A depth camera looks out through the painted sheet band at each end of a mobile robot. It needs a frame on the outside that covers the cut edge, protects the lens from knocks and holds the camera in place. That makes 200 frames a year.

The band is 1.5 mm thick, with a rounded slot 55 x 23 and a 3.4 mm screw hole 32 either side of the slot's middle. The camera's nose is 54 x 22 with round ends, and stands 8 mm out from the band's face. Behind the band the camera has two ears, 2 mm thick, with holes 32 either side of the middle. Screws are 2.9 x 9.5 tapping screws, driven from inside so that none shows. No reflections into the lens, please.

The nose stands out 8 mm, so I make the frame 10 thick: the lens then sits 2 mm behind its front, and a passing trolley hits plastic first.

It is sintered in PA12 and dyed black. The dull surface throws little light at the lens, tapping screws hold well in nylon, and 200 a year don't justify a mould.

The opening is 54.6 x 22.6, 0.3 mm round the nose, which hides the edge of the sheet. Outside it measures 76 x 42 with 8 mm corners, and the front edge is rounded by 2 so nothing catches.

The screws pass the ear and the band, 3.5 mm together, and bite 6 mm into the frame. Their 2.3 mm pilot holes are 7.5 deep and stop 2.5 short of the front, so the face stays closed. One pair of screws clamps camera, band and frame together.

The part in CadQuery (millimetres):

```python
"""Camera bezel."""

import cadquery as cq

TAPPING_PILOT = 2.3
BEZEL_W = 76
BEZEL_H = 42
BEZEL_T = 10
LENS_L = 54
LENS_H = 22
CAMERA_SCREW = 32
SIDES = (1, -1)

bezel = (
    cq.Workplane("XY")
    .rect(BEZEL_W, BEZEL_H)
    .extrude(BEZEL_T)
    .edges("|Z")
    .fillet(8)
    .faces(">Z")
    .edges()
    .fillet(2)
)

window = (
    cq.Workplane("XY")
    .rect(LENS_L + 0.6, LENS_H + 0.6)
    .extrude(BEZEL_T)
    .edges("|Z")
    .fillet(LENS_H / 2)
)

holes = (
    cq.Workplane("XY")
    .pushPoints([(s * CAMERA_SCREW, 0) for s in SIDES])
    .circle(TAPPING_PILOT / 2)
    .extrude(BEZEL_T - 2.5)
)

result = bezel.cut(window).cut(holes)
```
